Each end of a swivel drive's stroke is set by a dog that stands on a turning steel disc and runs up against a fixed screw.

The disc's top has pointed 90 degree teeth every 2 degrees, on both sides of a curved slot 9.2 mm wide at a mean radius of 27 mm. An M6 x 16 screw comes up through a cam and the slot at that radius, reaches 8 mm above the disc, and is tightened with 8 N m. A spring 8 mm across stands round it in the slot and lifts the slackened dog 1.25 mm, clear of the teeth. The disc is 4 mm thick, and the cam's own lugs rise 1.3 mm into the slot from below. When slackened, the dog must slide along the slot without twisting.

The blow lands 11 mm above the disc at a radius of 25.5 mm: 510 N steady, some 1.5 kN at worst. A 13 mm cushion with a stem goes on the striking face, which is the left face for one end and the right for the other. Free room: radii 18.7 to 38.6 mm, 19 mm high; but in the lowest 2.4 mm, where the dog stands in an opening in a drum's floor, only radii 19 to 36.9 mm and 20.5 degrees to either side of the screw. 20,000 a year, all alike.

A force 11 mm above the disc tries to tip the dog: 1.5 kN gives 17 N m. The foot is therefore 38 degrees long. Its ends hang 0.1 mm clear of the disc, so it would tip about its last tooth, which ends nearly 8 mm from the screw. The clamp's 6.7 kN or so holds 53 N m about that edge.

Seventeen teeth on each side of the slot take the push. They are pressed into the foot, so I choose sintered steel, hardened to 33 HRC; teeth and profile need no cutting, only the two holes do.

Above the 3.6 mm foot stands a post 10 mm thick, with its top 17.4 mm above the foot's underside. It is symmetrical, and its 4 mm cushion hole goes right through, so one part serves both ends. The M6 hole comes from below and runs into the cushion hole, but the screw's tip ends about 1 mm short of it. Two lugs reach 2.6 mm down into the slot, one on each side of the screw, and guide the dog while it slides.

The model, in build123d:

```python
"""Stop dog. Stands in the disc's serration as the nut of the clamp, and takes the cushion pad on either face.

Drawn round the disc's axis, with z = 0 at the foot's underside, 0.1 mm above the disc's top (DRUM_Z).
The constants that end in _Z count from the drive's underside.
"""

import functools
import math
from build123d import *

LEAD_IN, SMALL_LEAD_IN = 0.4, 0.3
CORE_FLOOR_R = 0.5
DRILL_POINT = 140
M6 = 6
M6_CORE = 5
CAM_Z = 9
CAM_PLATE_T = 4
DISC_R = 39
DISC_T = 4
SLOT_R = 27
SLOT_W = 9.2
SLOT_PLAY = 0.2
LUG_FROM, LUG_TO, LUG_DRAFT = 10.5, 17.5, 6  # two lugs on the cam and two on the dog guide them in the slot; degrees
DOG_R0, DOG_R1, DOG_T, DOG_H, DOG_LUG_H = 19.4, 36.5, 10, 17.4, 2.6
DOG_FOOT_ANGLE, DOG_FOOT_T, DOG_GAP = 19, 3.6, 0.1  # it stands on its teeth, on a foot that is too long to tip
DOG_THREAD = 9.5
DOG_DRILL = 11
TOOTH_STEP, TOOTH_H, DOG_TEETH = 2, 0.7, 17  # pointed 90 degree face serration on both sides of the slot, a tooth every 2 degrees
STOP_R, STOP_Z = 25.5, 28
PAD_HOLE_D = 4
DISC_Z = CAM_Z + CAM_PLATE_T
DRUM_Z = DISC_Z + DISC_T
DOG_Z = DRUM_Z + DOG_GAP


def tan(degrees):
    return math.tan(math.radians(degrees))


def polar(r, degrees):
    return r * math.cos(math.radians(degrees)), r * math.sin(math.radians(degrees))


def turned(*points):
    """A solid of revolution about z from (radius, height) corners."""
    with BuildPart() as solid:
        with BuildSketch(Plane.XZ):
            Polygon(*points, align=None)
        revolve(axis=Axis.Z)
    return solid.part


def drilled(d, depth, thread=None, thread_depth=0, point=DRILL_POINT, lead=SMALL_LEAD_IN):
    """A blind hole from z = 0 upward, with a lead-in, and its thread at the major diameter."""
    r = (thread or d) / 2
    mouth = [(r + lead, 0), (r, lead)] if lead else [(r, 0)]
    step = [(r, thread_depth), (d / 2, thread_depth)] if thread else []
    return turned((0, 0), *mouth, *step, (d / 2, depth), (0, depth + d / 2 * tan(90 - point / 2)))


def sector(r0, r1, start, end):
    with BuildSketch() as sketch:
        with BuildLine():
            CenterArc((0, 0), r0, start, end - start)
            CenterArc((0, 0), r1, start, end - start)
            Line(polar(r0, start), polar(r1, start))
            Line(polar(r0, end), polar(r1, end))
        make_face()
    return sketch.sketch


def tooth(r0, r1, top):
    """One tooth of the face serration: a V that hangs under z = 0, as wide as its share of the circle."""
    with BuildPart() as ridge:
        for r in (r0, r1):
            with BuildSketch(Plane.YZ.offset(r)):
                half = r * tan(TOOTH_STEP / 2)
                Polygon((0, -TOOTH_H), (half, half - TOOTH_H), (half, top), (-half, top), (-half, half - TOOTH_H), align=None)
        loft(ruled=True)
    return ridge.part


def lugs(high):
    """Two lugs that run in the disc's slot, one on each side of the clamp screw and its spring."""
    with BuildPart() as pair:
        with BuildSketch() as plan:
            add(sector(SLOT_R - SLOT_W / 2 + SLOT_PLAY, SLOT_R + SLOT_W / 2 - SLOT_PLAY, LUG_FROM, LUG_TO))
            fillet(plan.vertices(), 1)
            mirror(about=Plane.XZ)
        extrude(amount=high, taper=LUG_DRAFT)
    return pair.part


def dog_outline():
    with BuildSketch() as outline:
        add(sector(DOG_R0, DOG_R1, -DOG_FOOT_ANGLE, DOG_FOOT_ANGLE))
        fillet(outline.vertices(), 0.5)
    return outline.sketch


@functools.cache
def dog_blank():
    with BuildPart() as dog:
        with BuildSketch(Plane.YZ) as section:
            Rectangle(DISC_R, DOG_FOOT_T, align=(Align.CENTER, Align.MIN))
            Rectangle(DOG_T, DOG_H, align=(Align.CENTER, Align.MIN))
            fillet(section.vertices().group_by(Axis.Y)[1].sort_by(Axis.X)[1:3], CORE_FLOOR_R)
        extrude(amount=DISC_R)
        extrude(dog_outline(), DOG_H, dir=(0, 0, 1), mode=Mode.INTERSECT)
        add(lugs(-DOG_LUG_H))
        for r0, r1 in ((DOG_R0 + SLOT_PLAY, SLOT_R - SLOT_W / 2 - LEAD_IN), (SLOT_R + SLOT_W / 2 + LEAD_IN, DOG_R1 - SLOT_PLAY)):
            with Locations((0, 0, -DOG_GAP)), PolarLocations(0, DOG_TEETH, -TOOTH_STEP * (DOG_TEETH // 2), TOOTH_STEP * DOG_TEETH):
                add(tooth(r0, r1, DOG_GAP))
    return dog.part


with BuildPart() as dog:
    add(dog_blank())
    with Locations((SLOT_R, 0)):
        add(drilled(M6_CORE, DOG_DRILL, M6, DOG_THREAD, point=118, lead=0), mode=Mode.SUBTRACT)
    with Locations(Location((STOP_R, 0, STOP_Z - DOG_Z), (90, 0, 0))):
        Cylinder(PAD_HOLE_D / 2, DOG_T, mode=Mode.SUBTRACT)

result = dog.part
```
